Tools bolt to this part, the turning face of a small indexing table. Take the top of the upper main bearing, 25 mm bore, as height 0. The part must clamp that bearing's inner ring, 28.8 mm outside. The hollow hub ends at −3.1, with six M3 threads on an 18.5 mm circle from 30° and a 2.5 mm dowel at 0° on that circle, standing 3 high. A fixed ring, 33.5 mm inside and 49 outside, has its top at 1.5. A 2.5 mm stop pin, 6 long, must hang down to 0.2 at a radius of 21.5 and 270°; it runs in a track in the ring, 3 mm wide, with its floor at −0.3. Tools bring six M4 screws on a 37 mm circle from 0°, a 24.5 mm spigot 1.5 long, and a 3 mm pin on the same circle at 210°. Air tubes need an 11 mm passage. Loads are 107 N down, 74 N up, or 86 N sideways 34 mm above the tool face, which may stand up to 13 high. Build rate: 1,000 a year.

Spigot, rim and bore are turned from 6061-T6 in one chucking, so the rim runs true to the bearing. The tool's face and recess follow in a second, which has to be set true to the first. The 24.99 mm spigot centres directly in the upper bearing. It is 2.5 mm long and stops 0.6 above the hub, so the six M3 screws pull the 28.5 mm boss onto the inner ring instead of closing on the hub.

The plate is 48 mm across and 6 thick, 0.5 above the fixed ring, which puts the tool face at 8. The screw heads sit in the tool's 24.5 mm centring recess. At 5 mm deep it holds 3 mm heads and leaves 2 for the tool's spigot.

The side load gives 86 × 42 = 3.6 N m at the bearing face, about 130 N on the worst M3 screw. The M4 threads use the full 6 mm and come out underneath, so tool screws must not go deeper.

CAD program (FreeCAD, mm):

```python
"""Flange. The plate's underside lies on z = 0, 2 mm above the top of the upper main bearing; boss and spigot hang below it."""

import math
import FreeCAD as App
import Part
from FreeCAD import Vector

CLEARANCE = {2: 2.4, 2.5: 2.9, 3: 3.4}
LEAD_IN = 0.3  # chamfer on seats, spigots and shaft ends
PRESS = 0.02  # the stop pin's hole is reamed so much under, the hub dowel's so much over
DOWEL_D, DOWEL_L = 2.5, 6  # ISO 2338
MAIN_BEARING = (25, 37, 7, 28.8)  # 71805, angular contact; the pair comes ground to 100 N of preload when clamped back to back
SLIP = 0.01  # g6 journals and pilots
SLOT_W, SLOT_DEPTH = 3, 4  # H8 slots for ISO 2338 pins of 3
RING_LIP_H = 1.5
TRACK_R = 21.5
STOP_ANGLE, STOP_L, STOP_OUT = 270, 6, 1.8
FLANGE_D, FLANGE_T, FLANGE_GAP = 48, 6, 0.5
CENTRING_D, CENTRING_DEPTH, CENTRING_CHAMFER = 24.5, 5, 0.5
THROUGH_D = 13
TOOL_PCD, TOOL_HOLES, TOOL_THREAD = 37, 6, 4
FLANGE_SLOT_ANGLE, FLANGE_SLOT_L = 210, 4
MARK_ANGLE, MARK_D, MARK_DEPTH = 180, 2, 0.6  # origin mark: a drill's point in the middle of the rim
HUB_PCD, HUB_SCREWS, HUB_SCREW_ANGLE = 18.5, 6, 30
HUB_THREAD = 3
ABUTMENT_D = 28.5  # bears on the inner rings
BOSS_H = FLANGE_GAP + RING_LIP_H
SPIGOT_H = 2.5  # the flange centres in the upper bearing
DOWEL_IN_HUB = 3
DOWEL_HOLE_DEPTH = DOWEL_L - DOWEL_IN_HUB


def polar(radius, angle):
    return radius * math.cos(math.radians(angle)), radius * math.sin(math.radians(angle))


def chamfered(corners):
    """An outline in the XZ plane from corners (diameter, z) or (diameter, z, chamfer)."""
    points = [Vector(c[0] / 2, 0, c[1]) for c in corners]
    outline = []
    for k, (corner, p) in enumerate(zip(corners, points)):
        beside = (points[k - 1], points[(k + 1) % len(points)])
        outline += [p + (q - p).normalize() * corner[2] for q in beside] if len(corner) > 2 else [p]
    return outline


def half_section(corners):
    """The face that a turned piece is revolved from."""
    outline = chamfered(corners)
    return Part.Face(Part.makePolygon(outline + outline[:1]))


def through_holes(diameter, pcd, count, start_angle=0):
    """Cutters for a circle of holes through the whole flange."""
    return [Part.makeCylinder(diameter / 2, FLANGE_T - low + 2, Vector(*polar(pcd / 2, start_angle + k * 360 / count), low - 1))
            for k in range(count)]


def slot(length, width, depth):
    """A round-ended slot along x, centred on the origin and rising from z = 0."""
    r, c = width / 2, (length - width) / 2
    outline = Part.Wire([
        Part.LineSegment(Vector(-c, -r, 0), Vector(c, -r, 0)).toShape(),
        Part.Arc(Vector(c, -r, 0), Vector(c + r, 0, 0), Vector(c, r, 0)).toShape(),
        Part.LineSegment(Vector(c, r, 0), Vector(-c, r, 0)).toShape(),
        Part.Arc(Vector(-c, r, 0), Vector(-c - r, 0, 0), Vector(-c, -r, 0)).toShape(),
    ])
    return Part.Face(outline).extrude(Vector(0, 0, depth))


def dowel_hole(diameter, depth, mouth):
    """Reamed to depth from below, with the drilled end beyond it."""
    reamed = Part.makeCylinder(diameter / 2, depth, mouth)
    drilled = Part.makeCylinder((DOWEL_D - 0.1) / 2, depth + 0.5, mouth)
    return reamed.fuse(drilled)


spigot_d, low, floor = MAIN_BEARING[0] - SLIP, -BOSS_H - SPIGOT_H, FLANGE_T - CENTRING_DEPTH
flange = half_section([(THROUGH_D, low, LEAD_IN), (spigot_d, low, LEAD_IN), (spigot_d, -BOSS_H), (ABUTMENT_D, -BOSS_H), (ABUTMENT_D, 0),
                       (FLANGE_D, 0, LEAD_IN), (FLANGE_D, FLANGE_T, LEAD_IN), (CENTRING_D, FLANGE_T, CENTRING_CHAMFER),
                       (CENTRING_D, floor), (THROUGH_D, floor)]).revolve(Vector(0, 0, 0), Vector(0, 0, 1), 360)

cutters = through_holes(TOOL_THREAD, TOOL_PCD, TOOL_HOLES)
cutters += through_holes(CLEARANCE[HUB_THREAD], HUB_PCD, HUB_SCREWS, HUB_SCREW_ANGLE)

flange_slot = slot(FLANGE_SLOT_L, SLOT_W, SLOT_DEPTH)
flange_slot.Placement = App.Placement(Vector(*polar(TOOL_PCD / 2, FLANGE_SLOT_ANGLE), FLANGE_T - SLOT_DEPTH),
                                      App.Rotation(Vector(0, 0, 1), FLANGE_SLOT_ANGLE))
cutters.append(flange_slot)

cutters.append(Part.makeCone(0, MARK_D / 2, MARK_DEPTH,
                             Vector(*polar(FLANGE_D / 2 - MARK_DEPTH, MARK_ANGLE), FLANGE_T / 2),
                             Vector(*polar(1, MARK_ANGLE), 0)))

# from below: the hub's dowel slips in, the stop pin is pressed
cutters.append(dowel_hole(DOWEL_D + PRESS, DOWEL_HOLE_DEPTH, Vector(HUB_PCD / 2, 0, low)))
cutters.append(dowel_hole(DOWEL_D - PRESS, STOP_L - STOP_OUT, Vector(*polar(TRACK_R, STOP_ANGLE), 0)))

result = flange.cut(cutters)
Part.show(result)
```
